A flat-packed cargo drone needs a right-hand nose wall, 1,200 a year, light, cheap and folded by its user. Positions are in mm from a point on the belly under the wing's leading edge: x forward, z up, y from the centre plane.
- Outside in plan: y 102 back from x = 76, narrowing to 34 at x = 144.
- Rear seam with the side wall: (32, 0) to (1, 130).
- Bottom: (32, 0), (76, 0), (108, 6), (144, 47). Top, under the decks: (1, 152), (76, 133), (144, 101).
- The wing's foremost point is at x = 0, z = 140. The wall must stop it from sliding forward.
- An 8 mm dowel crosses at x = 21, z = 114. Rubber bands pull this end with 80 N. A 2 mm plywood frame with the same hole is glued to the inside of this wall and the side wall, across their seam, from x = -3 to 70 and z = 5 to 127. The dowel is glued into it.
- Two level plates, 3 thick, at z = 49 and 89 from x = 110 to 135, bring in half of the motor's 33 N thrust.

The plan turns inwards by 45 degrees at x = 76. I make the wall from one 5 mm foam-core board, die-cut with a score there, because a fold is stiffer than a glued corner and gives the user nothing to align.

Above the seam the rear edge stands upright at x = 1, from z = 130 to 152. That puts 22 mm of board edge 1 mm ahead of the wing's nose, which is the forward stop.

The dowel hole is 8.2 mm, a sliding fit. The wall is parallel to the centre plane there, so a round hole does. The board alone can't hold the dowel: 80 N on 8 x 5 mm is 2 MPa, which crushes its foam. The plywood frame carries the pull, with 80 N on 8 x 2 mm, or 5 MPa, which plywood bears easily. So the frame must be glued in before the bands go on.

The slanted front is plain, without slots. Each level plate is glued to it along 35 mm, so two edges 3 mm thick give 212 mm² for 16.5 N, or 0.08 MPa. That is little for glue on a paper face.

The part in CadQuery (millimetres):

```python
"""Right cheek."""

import math
import cadquery as cq

BOARD = 5  # fuselage, ribs, fin and elevons
TAPE = 0.15
SLOT_PLAY = 0.2
PANEL = 500
WING_Z = 130
NOSE_R, NOSE_SLOPE = 10, 24
CREASE_X = -40
NOSE_CORNER = NOSE_R / math.tan(math.radians(NOSE_SLOPE / 2)) - NOSE_R
CREASE_H = (NOSE_CORNER - CREASE_X) * math.tan(math.radians(NOSE_SLOPE))
HALF_W = 102
NOSE_X, SHOULDER_X, BAY_END_X, WAIST_X, TAIL_X = 144, 76, -308, -372, -707
WAIST_W = 70
FIN_T = BOARD
PLAN = [(TAIL_X, -FIN_T / 2 - BOARD - 0.1), (WAIST_X, -WAIST_W), (BAY_END_X, -HALF_W), (SHOULDER_X, -HALF_W), (NOSE_X, -HALF_W + NOSE_X - SHOULDER_X)]
SEAM_FOOT, SEAM_TOP = 32, 1  # the slanted seam between nose and sides
KEEL = [(TAIL_X, 52), (WAIST_X, 28), (BAY_END_X, TAPE), (SHOULDER_X, TAPE), (108, 6), (NOSE_X, 47)]
DECK_REAR = -30
NOSE_DECK = [(DECK_REAR, WING_Z + TAPE + CREASE_H * (NOSE_CORNER - DECK_REAR) / (NOSE_CORNER - CREASE_X)), (SHOULDER_X, 133), (NOSE_X, 101)]
DOWEL_D = 8
FRONT_DOWEL = (21, 114)


def level(line, x):
    """The second coordinate of a polyline at x."""
    (x0, y0), (x1, y1) = next(((a, b) for a, b in zip(line, line[1:]) if min(a[0], b[0]) <= x <= max(a[0], b[0])), line[-2:])
    return y0 + (y1 - y0) * (x - x0) / (x1 - x0)


def between(line, x0, x1):
    """The stretch of a polyline from x0 to x1."""
    return [(x0, level(line, x0)), *(p for p in line if x0 < p[0] < x1), (x1, level(line, x1))]


CHEEK_FOLDS = between(PLAN, SEAM_TOP, NOSE_X)


def make_right_cheek():
    outline = (
        cq.Workplane("XZ")
        .polyline([(SEAM_FOOT, 0), (SHOULDER_X, 0), *KEEL[-2:], *between(NOSE_DECK, SEAM_TOP, NOSE_X)[::-1], (SEAM_TOP, WING_Z)])
        .close()
        .moveTo(*FRONT_DOWEL)
        .circle((DOWEL_D + SLOT_PLAY) / 2)
        .extrude(2 * HALF_W)
    )
    # a form that the outside of the folded board lies against
    form = (
        cq.Workplane("XY", origin=(0, 0, -BOARD))
        .polyline([*CHEEK_FOLDS, (NOSE_X, -HALF_W - BOARD), (SEAM_TOP, -HALF_W - BOARD)])
        .close()
        .extrude(PANEL)
        .edges(cq.selectors.NearestToPointSelector((SHOULDER_X, -HALF_W, PANEL / 2 - BOARD)))
        .fillet(2 * BOARD)
        .intersect(outline)
    )
    # the board is cut square to its faces
    facets = [face.thicken(BOARD) for face in form.faces().vals() if face.normalAt().y > 0.5]
    return cq.Workplane(obj=facets[0].fuse(*facets[1:]).clean())


result = make_right_cheek()
```
